Background: a drone's centre wing has thin plastic skins that must keep their shape in flight and in the sun. This rib stands between them behind the main spar, at y 285 mm from the middle of the aircraft, square to a wing with 5.1° of dihedral.

- The spar's rear face is at x 42 (x forward); the trailing edge is at about x -172.
- Clear height between the skins: 37 mm at x 42, 36 at x 18, 30 at x -28, 22 at x -75 and 5 at x -154.
- Three spanwise webs, each 1.5 mm thick and as high as the wing, cross it at x -5, -52 and -99. They are lowered in from above, after the rib.
- Motor leads pass through near x -28, in a bundle under 18 mm.
- The skins are black polycarbonate; the rib must not strain them as they heat up.
- It supports skin panels at 5.7 g, about 1,000 Pa.
- 80 a year, port and starboard alike.

A rib of another material would grow differently from the skins and pull at its glue lines in the sun. I cut it from polycarbonate sheet, 1.5 mm thick. It is a flat part, so a router with a 1.5 mm cutter does it all, and the same piece turned over serves on the other side. A laser would char polycarbonate of this thickness.

The outline stays a glue line inside both skins and runs from the spar to 18 mm short of the trailing edge, where the wing is too thin to need it.

Rib and webs are halved into each other. Three slots, 2.0 to 2.2 mm wide, open upward from about mid height, so the webs drop in from above.

From the spar to the last crossing, each bay has a round hole, of about 26, 20 and 12 mm. Each leaves about 5 mm of material to the skins. The middle one passes the motor leads, and the others save weight.

CAD program (CadQuery, mm):

```python
"""Centre rear rib B, drawn flat: x is the aircraft's, y runs up, square to the wing, from the height of the leading edge, and z to starboard."""

import math
import cadquery as cq

BOND = 0.1  # glue line
WING_WALL = 0.8
DIHEDRAL = 5.1
WING = [(0, 325, -200, 313, 283, 3, 7.5, 30), (36, 312, -200, 312.5, 283, 3.5, 8.5, 30), (55, 293, -200, 311.5, 283.5, 6, 13, 31),
        (70, 275, -198, 307.5, 284.5, 7.5, 18, 31), (100, 246, -194, 304, 287, 8, 21, 27), (132, 224, -189, 304, 290, 8, 22, 24),
        (178, 205, -184, 308, 295, 8, 21.5, 22), (240, 190, -177, 314, 301, 8, 20.5, 20.5), (330, 172, -168, 322.5, 310.5, 8, 19, 19),
        (447, 155, -158, 333, 323, 7.5, 17.2, 17.2), (830, 101, -141, 368.5, 361.5, 5.8, 13.3, 13.3), (1115, 60, -132, 395, 391, 4.6, 10.5, 10.5),
        (1367, 23, -131, 419, 417, 3.6, 8.5, 8.5), (1510, -9, -138, 437, 435, 2.8, 7.2, 7.2), (1590, -38, -149, 453, 451, 2.3, 6.3, 6.3),
        (1660, -73, -164, 472, 470, 1.8, 5.4, 5.4), (1730, -121, -185, 496, 495, 1.2, 4.3, 4.3), (1800, -179, -212, 525, 525, 0.6, 3, 3)]
HUMP = [(0, 36), (20, 35), (36, 31), (48, 23), (56, 12), (64, 3.5), (78, 0), (100, 0), (1800, 0)]  # y, rise of the top at the trailing edge
SPAR_X = 45
SPAR_T = 6
CENTRE_RIBS = (150, 285)
CENTRE_STRINGERS = [((-6, 100), (-4, 400)), ((-56, 100), (-50, 400)), ((-106, 100), (-94, 400)), ((100, 92), (92, 400)), ((152, 94), (126, 400))]
RIB_T = 1.5
RIB_EDGE = 5


def faired(rows):
    """A function that runs smoothly through the rows without overshoot, and straight on past the ends."""
    at, values = [r[0] for r in rows], [r[1:] for r in rows]
    steps = [b - a for a, b in zip(at, at[1:])]
    rates = [[(v - u) / h for u, v in zip(a, b)] for a, b, h in zip(values, values[1:], steps)]
    inner = [[3 * (g + h) / ((g + 2 * h) / p + (2 * g + h) / q) if p * q > 0 else 0 for p, q in zip(a, b)] for a, b, g, h in zip(rates, rates[1:], steps, steps[1:])]
    slopes = [rates[0], *inner, rates[-1]]

    def row(s):
        if not at[0] < s < at[-1]:
            k = -1 if s >= at[-1] else 0
            return [v + p * (s - at[k]) for v, p in zip(values[k], slopes[k])]
        k = sum(a <= s for a in at) - 1
        t, h = (s - at[k]) / steps[k], steps[k]
        return [(1 + 2 * t) * (1 - t) ** 2 * a + t * (1 - t) ** 2 * h * p + t * t * (3 - 2 * t) * b + t * t * (t - 1) * h * q for a, b, p, q in zip(values[k], values[k + 1], slopes[k], slopes[k + 1])]
    return row


def spaced(a, b, steps):
    return [a + (b - a) * k / steps for k in range(steps + 1)]


def foil(t):
    """Half thickness of a NACA four-digit section, 1 at most, at t squared of the chord."""
    u = t * t
    return 2.969 * t - 1.26 * u - 3.516 * u ** 2 + 2.843 * u ** 3 - 1.036 * u ** 4


class Aerofoil:
    """A flying surface along y. row(y) gives leading and trailing edge, their heights, camber, half thicknesses and hump."""

    def __init__(self, row, wall):
        self.row, self.wall, self.under = row, wall, wall + BOND

    def point(self, y, t, side):
        le, te, z_le, z_te, camber, above, below, hump = self.row(y)
        u = t * t
        mean = z_le + (z_te - z_le) * u + camber * u * (1 - u) * (5.2 - 2.6 * u)
        return cq.Vector(le + (te - le) * u, y, mean + side * ((above if side > 0 else below) * foil(t) + self.wall * u + BOND / 2) + hump * u * (side > 0))

    def at(self, y, t, side, depth=0.0):
        """The point that lies depth under the outside."""
        p = self.point(y, t, side)
        if not depth:
            return p
        inward = cq.Vector(0, -side, 0).cross(self.point(y, t + 0.002, side) - self.point(y, t - 0.002, side)).normalized()
        slope = inward.dot(self.point(y + 0.5, t, side) - self.point(y - 0.5, t, side))
        return p + inward * (depth * math.hypot(1, min(abs(slope), 1)))

    def t_at(self, x, y):
        le, te = self.row(y)[:2]
        return math.sqrt(min(max((le - x) / (le - te), 0), 1.1))

    def t_under(self, x, y, side, depth):
        t = self.t_at(x, y)
        for _ in range(4 if depth else 0):
            t = self.t_at(self.point(y, t, side).x + x - self.at(y, t, side, depth).x, y)
        return t

    def on(self, x, y, side, depth=0.0):
        """The point over or under x, y on that side."""
        return cq.Vector(x, y, self.at(y, self.t_under(x, y, side, depth), side, depth).z)

    def middle(self, x, y):
        return (self.on(x, y, 1) + self.on(x, y, -1)) * 0.5


wing_row, hump_row = (faired([*((-y, *row) for y, *row in rows[:0:-1]), *rows]) for rows in (WING, HUMP))
wing = Aerofoil(lambda y: (*wing_row(y), *hump_row(y)), WING_WALL)

SPAN = cq.Vector(0, math.cos(math.radians(DIHEDRAL)), math.sin(math.radians(DIHEDRAL)))
UP = cq.Vector(1, 0, 0).cross(SPAN)


def rib_span(y):
    """Where a rib starts at the spar, and where it ends."""
    return SPAR_X - SPAR_T / 2 - BOND, wing_row(y + RIB_T)[1] + 18


def rib_bays(y):
    """Middle and width of each bay of a rib, from the spar outward."""
    xs = [rib_span(y)[0], *(line_x(line, y) for line in stringers)]
    return [((a + b) / 2, abs(b - a)) for a, b in zip(xs, xs[1:])]


def line_x(line, y):
    (x0, y0), (x1, y1) = line
    return x0 + (x1 - x0) * (y - y0) / (y1 - y0)


def lap_point(line, y):
    """Where a stringer and a rib are halved into each other."""
    y -= (wing.middle(line_x(line, y), y).z - wing_row(y)[2]) * SPAN.z / SPAN.y
    return wing.middle(line_x(line, y), y)


def lap_room(line):
    return RIB_T / 2 + 0.25 + 2.5 * abs(line_x(line, 1) - line_x(line, 0))


y = CENTRE_RIBS[1]
stringers = [line for line in CENTRE_STRINGERS if line[0][0] < SPAR_X]

origin = cq.Vector(0, y, wing_row(y)[2])


def height(u, side):
    found = []
    for face in (-RIB_T / 2, RIB_T / 2):
        p = origin
        for _ in range(3):
            p = wing.on(u, y + face / SPAN.y - (p.z - origin.z) * SPAN.z / SPAN.y, side, wing.under)
        found.append(side * (p - origin).dot(UP))
    return side * min(found)


xs = spaced(*rib_span(y), 9)
top = [(u, height(u, 1)) for u in xs]
bottom = [(u, height(u, -1)) for u in xs[::-1]]
knots = list(range(len(xs)))

plate = (
    cq.Workplane("XY")
    .spline(top, parameters=knots)
    .lineTo(*bottom[0])
    .spline(bottom[1:], parameters=knots, includeCurrent=True)
    .close()
    .extrude(RIB_T / 2)
    .mirror("XY", union=True)
)

for u, wide in rib_bays(y):
    upper, lower = height(u, 1), height(u, -1)
    radius = round(min(upper - lower, wide - RIB_T) / 2 - RIB_EDGE)
    plate = plate.cut(cq.Workplane("XY", origin=(u, (upper + lower) / 2, 0)).cylinder(2 * RIB_T, radius))

for line in stringers:
    lap, room = lap_point(line, y) - origin, lap_room(line)
    slot = cq.Workplane("XY", origin=(lap.x, lap.dot(UP) - 0.3, 0)).box(2 * room, 60, 2 * RIB_T, centered=(True, False, True))
    plate = plate.cut(slot)

result = plate
```
